A motor spindle's tail fan, 78 mm in diameter, draws in about 35 l/s of dusty room air from behind, and this part must guide it to the fan, turn the outflow forward into air ducts in the housing's end, and keep a 12 mm test finger off the blades. The housing's end is 103 x 120 mm, may near 100 °C, and has M4 threads at ±18.75 mm across and ±52 mm up from the axis; rearward from it, a bearing flange 95 mm wide reaches 5 mm and its screw heads 10 mm, the blades end at 30.5 mm and the fan's own screw at 36.5 mm. There is 84 mm of free length, but a mounting plate lies 60 mm below the axis and a cable gland starts 65 mm above it; 3,000 are needed a year.

A hood that is grille, air guide and guard in one suits injection moulding. PA6-GF30 keeps enough of its stiffness on a housing near 100 °C. Everything is formed along the spindle's axis, so the mould needs no slides.

The shell continues the 103 x 120 mm outline, which keeps it between plate and gland, and narrows toward a domed end at 43 mm. Its wall is 2.5 mm.

Nine slots, 4 mm wide, stop the finger. Within a 64 mm circle they open about 1,840 mm², so 35 l/s enters at 19 m/s. Bars of 2.5 mm lie between them, tied by a rib across the middle.

Inside, a ring of 66 mm bore runs from the grille to 2 mm behind the blades. Without it, air leaving the fan's rim could return straight to the intake.

Four wells lead the screws down to 3 mm floors that rest on the housing. Short M4 screws then clamp plastic directly against metal, and the tall walls carry none of that force.

CAD program (CadQuery, mm):

```python
"""Fan cover."""

from math import radians, tan
import cadquery as cq

BODY_W, BODY_H, BODY_L, BODY_R = 103, 120, 226, 2.5
BAND_W, BAND_DEEP = 46, 0.8
WEB_IN = 10
WEB_OUT = 27.5
WEB_X = (WEB_IN + WEB_OUT) / 2
CLEARANCE = {3: 3.4, 4: 4.5, 5: 5.5}
FAN_Y = 236.5
FAN_W = 20
COWL_ROWS = [(0, 0, BAND_DEEP), (22, 0.9, 1.3), (44, 2.8, 2.8)]  # station, inset, depth of the band
COWL_L, COWL_DOME, WALL, DRAFT, BLEND = 43, 230, 2.5, 1, 0.7
GRILLE_D, GRILLE_SLOT, GRILLE_PITCH, GRILLE_SLOTS, SHROUD_GAP = 64, 4, 6.5, 9, 2
COWL_HOLES = [(x, y) for x in (-WEB_X, WEB_X) for y in (-52, 52)]
WELL_D, WELL_FLOOR, WELL_WALL = 8, 3, 2


def slope(angle):
    return tan(radians(angle))


def body_outline(inset=0, band=BAND_DEEP, radius=BODY_R):
    side, end = BODY_W / 2 - inset, BODY_H / 2 - inset
    right = [
        (side, -end),
        (side, -BAND_W / 2),
        (side - band, BAND_DEEP - BAND_W / 2),
        (side - band, BAND_W / 2 - BAND_DEEP),
        (side, BAND_W / 2),
        (side, end),
    ]
    left = [(-x, -y) for x, y in right]
    return cq.Sketch().polygon(right + left + right[:1]).vertices(">Y or <Y").fillet(radius)


def cowl_body(wall=0):
    """The fan cover's outer form, or the room that a wall leaves inside it."""
    outlines = [
        body_outline(inset + wall, band, BODY_R + inset - wall / 2).moved(cq.Location((0, 0, z)))
        for z, inset, band in COWL_ROWS
    ]
    dome = cq.Workplane("YZ", origin=(0, 0, COWL_L - COWL_DOME)).sphere(COWL_DOME - wall)
    return (
        cq.Workplane("XY")
        .placeSketch(*outlines)
        .loft()
        .intersect(dome)
        .faces(">Z")
        .edges()
        .fillet(BLEND)
    )


def cowl_wells(wall=0, floor=WELL_FLOOR):
    return (
        cq.Workplane("XY", origin=(0, 0, floor))
        .pushPoints(COWL_HOLES)
        .circle(WELL_D / 2 + wall)
        .extrude(COWL_L, taper=-DRAFT)
    )


tip = FAN_Y + FAN_W + SHROUD_GAP - BODY_L
lean = 2 * (COWL_L - tip) * slope(DRAFT)
shroud = (
    cq.Workplane("XZ")
    .polyline([
        ((GRILLE_D + 5) / 2, tip),
        ((GRILLE_D + 5 + lean) / 2, COWL_L),
        ((GRILLE_D + 2 - lean) / 2, COWL_L),
        ((GRILLE_D + 2) / 2, tip),
    ])
    .close()
    .revolve(360, (0, 0), (0, 1))
)
room = cowl_body(WALL).cut(cowl_wells(WELL_WALL, 0)).cut(shroud)

openings = (
    cq.Sketch()
    .rarray(GRILLE_PITCH, 1, GRILLE_SLOTS, 1)
    .rect(GRILLE_SLOT, GRILLE_D)
    .reset()
    .circle(GRILLE_D / 2, mode="i")
    .rect(GRILLE_D, WALL, mode="s")
    .push(COWL_HOLES)
    .circle(CLEARANCE[4] / 2)
    .reset()
)
cover = (
    cowl_body()
    .cut(room)
    .cut(cowl_wells())
    .cut(cq.Workplane("XY").placeSketch(openings).extrude(COWL_L))
)

result = cover
```
